A stone polishing machine has a bridge that travels 3,750 mm along a wall. A drag chain, 100 wide and 54 high, feeds it from outside that wall. We need the tray that the chain's lower run lies in.

Datum: the chain's fixed end, on the tray's centre line; minus is toward the front.
- The lower run reaches to -2,010 at the front end of the travel.
- The chain's end bracket covers -50 to 0 and takes two M5 screws at -25, 30 apart across the tray.
- Three brackets, 8 thick, carry the tray from below at -1,900, -710 and +480, and are welded to it.
- A mains box, a water valve and an air cock hang under the tray behind the datum. Each has two M5 screws 100 apart along the tray; the widest unit is 70.
- Two cables, 20 and 12 in diameter, and two hoses, 28 and 12, rise from below into the chain.
- One M6 earth stud.
- Outdoors-like wet, with slurry. 60 a year.

The tray has to guide a moving chain and act as a beam between brackets 1,190 mm apart. A U of 5 mm S235, laser-cut and bent twice, does both without tooling, and 5 mm is thick enough to tap M5 straight into the floor.

It is 132 wide outside and 122 inside, so the 100 mm chain has 11 mm on each side. The sides make it 36 high over all: enough to keep the chain in, and low enough to lift it out. It runs from -2,120 to +500, which leaves 110 mm beyond the chain's foremost lower run and covers the rear bracket.

Behind the chain's end a window of 92 × 130 mm with 10 mm corners lets the cables and hoses up side by side. The three units' screw pairs lie behind it, between 200 and 445 mm, with the valve and the cock side by side. The earth hole is in a side wall, clear of the chain. The long cut edges are broken by 0.3 mm for the hands that lay cables there. The window's edges are rounded to a radius of 1 mm on both faces, as the mains cable and the hoses can chafe through on edges that stay as the laser leaves them.

CAD program (FreeCAD, mm):

```python
"""Side tray. From the brief's datum z runs along the tray toward the rear; y points up from the floor's upper face, and x toward the wall."""

import math

import FreeCAD as App
import Part
from FreeCAD import Vector

RIGHT = Vector(1, 0, 0)
BACK = Vector(0, 1, 0)
SIDES = (-1, 1)
CLEAR = {3: 3.4, 4: 4.5, 5: 5.5, 6: 6.6, 8: 9, 10: 11, 12: 13.5, 16: 17.5, 20: 22}  # ISO 273
BEND = 1.25  # inside bend radius, in thicknesses
BREAK = 0.3  # cut edges that a hand meets are broken by this
ROUND = 1  # the radius on cut edges that cables and hoses lie on
CHAIN_TAB = (50, 4)
CHAIN_SCREWS = 30
TRAY = (132, 36)
TRAY_T = 5
SIDE_CHAIN_Y = 2600
SIDE_TRAY_YS = (480, 3100)


def about(size):
    return -size / 2, size / 2


def folded(w, h, t, z):
    """The section of a bent sheet: a channel whose floor has its upper face at y = 0."""
    inner = BEND * t
    outer = inner + t
    x, y, top = w / 2 - outer, inner, h - t  # the bends' centres, and the rims
    edges = []
    # the outside from left to right, then the inside back again, each with the rim that follows it
    for r, next_r, s in ((outer, inner, 1), (inner, outer, -1)):
        d = r * math.sqrt(0.5)
        start, end = Vector(-s * (x + r), y, z), Vector(s * (x + r), y, z)
        floor_start, floor_end = Vector(-s * x, y - r, z), Vector(s * x, y - r, z)
        rim = Vector(s * (x + r), top, z)
        edges += [
            Part.LineSegment(Vector(-s * (x + r), top, z), start).toShape(),
            Part.Arc(start, Vector(-s * (x + d), y - d, z), floor_start).toShape(),
            Part.LineSegment(floor_start, floor_end).toShape(),
            Part.Arc(floor_end, Vector(s * (x + d), y - d, z), end).toShape(),
            Part.LineSegment(end, rim).toShape(),
            Part.LineSegment(rim, Vector(s * (x + next_r), top, z)).toShape(),
        ]
    return Part.Face(Part.Wire(edges))


def break_edges(sheet, t, edge):
    """Chamfers both sides of a cut piece's rim; with edge = 0 it stays the blank that the laser leaves."""
    if not edge:
        return sheet
    skins = [face for face in sheet.Faces if all(abs(side.Length - t) > 0.001 for side in face.Edges)]
    sides = [side for face in skins for side in face.OuterWire.Edges]
    return sheet.makeChamfer(edge, [side for side in sides if sum(side.isSame(other) for other in sides) == 1])


def make_tray(span, threads, edge):
    w, h = TRAY
    tray = folded(w, h, TRAY_T, span[0]).extrude(Vector(0, 0, span[1] - span[0]))
    tray = break_edges(tray, TRAY_T, edge)
    holes = [Part.makeCylinder(5 / 2, TRAY_T, Vector(x, -TRAY_T, z), BACK) for x, z in threads]
    tray_earth = Vector(w / 2 - TRAY_T, 20, span[1] - 50)
    holes.append(Part.makeCylinder(CLEAR[6] / 2, TRAY_T, tray_earth, RIGHT))
    return tray.cut(holes)


SUPPLY_ATS = [(20, 395), (-34, 250), (2, 250)]
UNIT_SCREWS = 100
edge = BREAK

units = [(-x, y + s * UNIT_SCREWS / 2) for x, y in SUPPLY_ATS for s in SIDES]
tray = make_tray([y - SIDE_CHAIN_Y for y in SIDE_TRAY_YS], [(x, -CHAIN_TAB[0] / 2) for x in about(CHAIN_SCREWS)] + units, edge)

window = Part.makeBox(92, TRAY_T, 130, Vector(-46, -TRAY_T, 30))  # the supply lines come up here
window = window.makeFillet(10, [e for e in window.Edges if abs(e.Length - TRAY_T) < 0.001])
tray = tray.cut(window)

# the window's edges, on the lower face and the upper
rims = [e for e in tray.Edges if 29 < e.CenterOfMass.z < 161 and abs(e.CenterOfMass.y + TRAY_T / 2) > TRAY_T / 2 - 0.01]
tray = tray.makeFillet(ROUND, rims)

result = tray
Part.show(result)
```
